- A decorative lapel on a display figure's jacket, one on each side of the neckline.
- Datum: the lower end of the neckline's edge, close to the front zip.
- The edge it is sewn to ends 48 mm outward, 43 back and 86 up from there, about 108 mm away in a straight line.
- The sleeve's seam lies 128 mm outward of the datum; the flap must end before it.
- It lies on top of the jacket, and its other edges hang free in plain view.
- No load but handling and cleaning.
- 80 a year, left and right together.

Three of the edges hang free, so the cut itself must look finished. The flap is laser-cut from 1 mm coated fabric. The heat seals the edge, so it needs no hem that would thicken it.

The stitch line is a shallow curve of 300 mm radius over the 108 mm of the neckline. Cut along it, the flap would have no cloth for the seam, so 6 mm is added outside it, as on the jacket's panels. The ends of this allowance are square to the stitch line, so that no long point is left at the foot to tuck in. The free edges need none. From its foot the lower edge runs straight for 97 mm to a point near the shoulder. That point is 92 mm outward, 36 short of the sleeve's seam. A curve of 260 mm radius closes the outer side, up to a 16 mm top edge.

The corners are rounded by 1.5 mm, so they don't fray or curl first. The outline is flat, so one pattern, turned over, serves both sides.

CAD program (CadQuery, mm):

```python
"""Collar flap, laid flat, with the seam allowance of its sewn edge. The origin is the lower end of the neckline's edge, x runs along the flap's lower edge, and z through the cloth.
COLLAR_FLAP has the left flap's foot, tip and top as worn: x outward from the figure's middle, y back, z up from the floor."""

import cadquery as cq

CLOTH = 1.0
SEAM_ALLOWANCE = 6                       # outside the stitch line; the free edges have none
COLLAR_FLAP = [(6, -66, 1414), (98, -49, 1438), (54, -22.5, 1500)]


def collar_plane(s=1):
    foot, tip, top = (cq.Vector(s * x, y, z) for x, y, z in COLLAR_FLAP)
    return cq.Plane(origin=foot, xDir=tip - foot, normal=(tip - foot).cross(top - foot))


tip, top = (collar_plane().toLocalCoords(cq.Vector(p)) for p in COLLAR_FLAP[1:])
stitch_line = cq.Workplane("XY").moveTo(top.x, top.y).radiusArc((0, 0), 300).val()
upper, lower = (
    stitch_line.positionAt(k) + stitch_line.tangentAt(k).cross(cq.Vector(0, 0, SEAM_ALLOWANCE))
    for k in (0, 1)
)

flap = (
    cq.Workplane("XY")
    .lineTo(tip.x, 0)
    .radiusArc((top.x + 16, top.y), -260)
    .lineTo(top.x, top.y)
    .lineTo(upper.x, upper.y)
    .radiusArc((lower.x, lower.y), 300 - SEAM_ALLOWANCE)
    .close()
    .extrude(CLOTH)
    .edges("|Z")
    .fillet(1.5)
)

result = flap
```
